A single pawl holds the whole load of a hand winch through its ratchet wheel.

- Pin: 11.9 mm across, with 5.6 mm of length between a 16 mm shoulder and a circlip. Its axis is 42.1 mm from the wheel's.
- Wheel: tips at 29 mm radius, roots at 25.5 mm, radial holding faces, 4.8 mm thick, 18 teeth.
- A wire spring presses on the pawl's back, 17 mm from the pin, with about 1 N.
- The brake cover's inside comes within 14 mm of the pin's axis.
- Push from the tooth: 2.0 kN at proof load. The push must never tend to throw the pawl out.
- It clicks over every tooth while lifting.
- Damp, salty air; 6,000 a year.

The line of push comes first. The nose is 30.5 mm from the pin, which puts the pin on the tangent at the wheel's tip circle. The tooth touches lower down, at about 27.4 mm radius. Its push therefore passes the pin 1.6 mm on the wheel's side and draws the pawl in.

The push of 2.0 kN runs 4.5 mm beside the middle of the neck, which is 6.5 mm wide, so it bends the neck as well as pressing on it: about 320 MPa together. The nose's edge takes the clicks and the contact pressure, so the steel is 420, fine blanked and hardened. At 5 mm thick it is slightly wider than the wheel and keeps 0.6 mm of play on the pin.

A 24 mm eye round a 12.15 mm hole leaves 5.9 mm of ring and clears the cover by 2 mm. On the wheel's side the last 9 mm slope out to the nose, so the neck stays off the teeth. The nose's corners have 0.8 mm radii for blanking.

The model, in CadQuery:

```python
"""Pawl. The nose lies along +y, with the wheel on its -x side."""

from math import cos, radians, sin
import cadquery as cq


def polar(r, angle, about=(0, 0)):
    return about[0] + r * cos(radians(angle)), about[1] + r * sin(radians(angle))


PLAY = 0.15
RATCHET_R = 29
ROOT_R = 25.5
TOOTH_R = 0.8
PAWL_L = 30.5
PAWL_T = 5
PAWL_EYE = 12
PAWL_NOSE = 3.5
PAWL_NECK = 9
PIN_D = 12

outline = [
    polar(PAWL_EYE, 18),
    (PAWL_NOSE, PAWL_L),
    (ROOT_R - RATCHET_R, PAWL_L),
    (0, PAWL_L - PAWL_NECK),
    polar(PAWL_EYE, 115),
]
arm = cq.Workplane("XY").polyline(outline).close().extrude(PAWL_T)

pawl = (
    cq.Workplane("XY")
    .circle(PAWL_EYE)
    .extrude(PAWL_T)
    .union(arm)
    .edges("|Z and >Y")
    .fillet(TOOTH_R)
    .edges("|Z")
    .edges(
        cq.selectors.BoxSelector(
            (-PAWL_EYE, PAWL_EYE / 2, 0),
            (PAWL_EYE, PAWL_L - PAWL_NECK + 1, PAWL_T),
        )
    )
    .fillet(PAWL_NOSE)
    .faces(">Z")
    .workplane(origin=(0, 0, 0))
    .hole(PIN_D + PLAY)
)

result = pawl
```
